- Six a year, all for one race car, in two places.
- Four hold a plastic battery holder 3 mm below an aluminium deck. An M3 screw passes through each.
- Two sit on M3 screws under a 0.8 mm plastic sheet in the steering and set a lock nut 3 mm below it. At full lock that nut strikes a fixed pin, which ends 0.2 mm below the spacer's lower face.
- Clamping force: up to 300 N.
- Stop load: about 30 N sideways on the nut.
- Must not mark the plastic sheet. Dry, indoors.

Both places ask for the same 3 mm gap round an M3 screw, so one piece serves all six. It is a plain tube turned from acetal rod, which is light and kinder to a thin plastic sheet than a metal edge.

The bore is 3.2 mm, to slide over the screw. A 6 mm outside with 0.2 mm chamfers leaves a ring of 5.6 over 3.2 mm at each face, 16.6 mm². At 300 N that is 18 MPa where the whole ring is loaded, which acetal bears. The ring is also about as wide as an M3 nut, so the nut sits fully on it. The nut's own bearing face can be as small as 4.6 over 3.45 mm, 7.3 mm², so under the steering's lock nuts the pressure can reach 41 MPa. That is still below acetal's yield of about 65 MPa, but the acetal will creep a little there and ease the clamp. The length matters most in the steering: a spacer more than 0.2 mm too long would reach down to the stop pin's height and could meet it before the nut does. I face both ends square and hold the 3 mm closely.

CAD program (OpenSCAD, mm):

```openscad
// Spacer.

$fn = 96;

M3_CLEAR = 3.2;
SPACER_D = 6;
SPACER_H = 3;

// The half section of a tube with chamfered ends.
module tube(bore, d, length, edge = 0.2) {
    polygon([
        [bore / 2, 0],
        [d / 2 - edge, 0],
        [d / 2, edge],
        [d / 2, length - edge],
        [d / 2 - edge, length],
        [bore / 2, length]
    ]);
}

rotate_extrude()
    tube(M3_CLEAR, SPACER_D, SPACER_H);
```
